The rear end of a starter's solenoid needs an insulating cap that houses the main contacts and carries the terminals. Depths run back from the face that rests on the iron core.

The steel can has a 43 mm bore and is rolled over the cap 5 mm back, down to 40.4 mm; seal there with a 40 x 1.5 O-ring. A copper ring, 24 mm across, must meet two stud heads at 23.5 mm. The heads are hexagons, 11 mm across flats and 5.5 thick; the M8 studs stand 11.5 mm either side of the axis, with 7.2 mm necks and 7 x 1.5 O-rings. The central rod reaches 28.3 mm.

At right angles to the studs, coil wires come out at 15 mm on both sides. A blade 6.3 mm wide is riveted on at 9.5 mm with a 2 mm rivet.

Nuts are tightened on the studs. 350 A, sparks, road spray. 200,000 a year.

Sparks and hot studs call for phenolic, compression moulded, with draft on its long walls and no snaps.

The stud heads put the floor at 23.5 + 5.5 = 29 mm, which leaves 0.7 mm behind the rod. The floor is 4.2 mm thick to take the nuts' clamping, and the side wall is about 2 mm.

At the front a flange 42.9 mm across fills the can, and its rear shoulder takes the rolled edge. Ahead of it a 40.6 mm seat squeezes the O-ring from 1.5 to 1.2 mm. The stud seals get 9.6 mm seats, with the same squeeze on the necks.

Two blocks, 3 mm high, stand against flats of each hexagon, so the studs don't turn with their nuts. Outside, a 6 mm fence keeps the two nuts' sides apart and low ribs key the blade. The wire holes open inward as funnels, so the wires find their way out when the cap goes on.

The model, in CadQuery:

```python
"""Solenoid cap, open end up. The face that rests on the iron core lies at z = -115.5; depths run down from it."""

from math import cos, radians, sin
import cadquery as cq


def polar(r, angle, about=(0, 0)):
    return about[0] + r * cos(radians(angle)), about[1] + r * sin(radians(angle))


SOLENOID_Z = -70
PULL = 8.5
CAN_D = 45
CAN_L = 38
SKIRT_T = 1
CAN_FLANGE = (22.5, 5.3, 2.5)
FIXED_CORE_T = 5
SKIRT_R = CAN_D / 2 - SKIRT_T
CAN_Z = SOLENOID_Z - CAN_FLANGE[2]
FIXED_CORE_Z = CAN_Z - CAN_L
LEAD_R = 15
CAP_Z, CAP_R, CAP_WALL, CAP_FLANGE_H, CAP_SEAL = FIXED_CORE_Z - FIXED_CORE_T, 20, 2.1, 5, (40, 1.5)
CAP_SEAL_Z = CAP_Z - 2
CRIMP_Z = CAP_Z - CAP_FLANGE_H
SOLDER_HOLE = 2
BUSH_FLANGE = 2
CONTACT = (7.4, 24, 2.5)
OVERTRAVEL = 1.5
BUSH_Z = CAP_Z - 12
CONTACT_Z = BUSH_Z - BUSH_FLANGE - CONTACT[2]
STUD_R = 11.5
STUD_AF = 11
STUD_HEAD = 5.5
BLADE_R = 9.5
BLADE_W = 6.3
BLADE_RIVET_D = 2
STUD_SEAL_SEAT = (9.6, 2)
CAP_HOLES = [((0, STUD_R), 4.1), ((0, -STUD_R), 4.1), ((BLADE_R, 0), BLADE_RIVET_D / 2 + 0.05)]
CAP_FLOOR = CONTACT_Z - PULL + OVERTRAVEL - STUD_HEAD
CAP_BACK = CAP_FLOOR - 4.2


def level(z, at=(0, 0)):
    """A horizontal workplane at height z, centred on at."""
    return cq.Workplane("XY", origin=(*at, z))


seat = SKIRT_R - 0.8 * CAP_SEAL[1]
cap = (
    cq.Workplane("XZ")
    .polyline([(0, CAP_Z), (seat, CAP_Z), (seat, CAP_SEAL_Z), (SKIRT_R - 0.05, CAP_SEAL_Z), (SKIRT_R - 0.1, CRIMP_Z),
               (CAP_R, CRIMP_Z), (CAP_R - 0.3, CAP_BACK), (0, CAP_BACK)])
    .close()
    .revolve(360, (0, 0, 0), (0, 1, 0))
    .faces("<Z").edges().fillet(0.8)
)
cap = cap.cut(level(CAP_Z).circle(CAP_R - CAP_WALL).extrude(CAP_FLOOR - CAP_Z, taper=0.8))

for y, inward in ((STUD_R, 270), (-STUD_R, 90)):  # blocks that keep the studs from turning, and seats of their seals
    for angle in (inward - 60, inward + 60):
        middle = polar(STUD_AF / 2 + 1.65, angle, (0, y))
        cap = cap.union(level(CAP_FLOOR, middle).slot2D(2 * (2.5 + 1.5), 2 * 1.5, angle + 90).extrude(3, taper=1))
    cap = cap.cut(level(CAP_BACK, (0, y)).circle(STUD_SEAL_SEAT[0] / 2).extrude(STUD_SEAL_SEAT[1], taper=0.5))

for side in (-1, 1):  # funnels that lead the windings' ends out, and ribs that key the blade
    cap = cap.cut(level(CAP_BACK, (side * LEAD_R, 0)).circle(SOLDER_HOLE / 2).extrude(CAP_FLOOR - CAP_BACK, taper=-14))
    middle = ((BLADE_R + LEAD_R) / 2 + 1, side * (BLADE_W / 2 + 1.15))
    cap = cap.union(level(CAP_BACK, middle).slot2D(LEAD_R - BLADE_R + 2, 2).extrude(-2, taper=1))

cap = cap.union(level(CAP_BACK, (-1.25, 0)).slot2D(8.5 + 2 * 1.2, 2 * 1.2).extrude(-6, taper=1))  # fence between the nuts

for at, r in CAP_HOLES:
    cap = cap.cut(level(CAP_BACK, at).circle(r).extrude(CAP_FLOOR - CAP_BACK, taper=-0.5))

result = cap
```
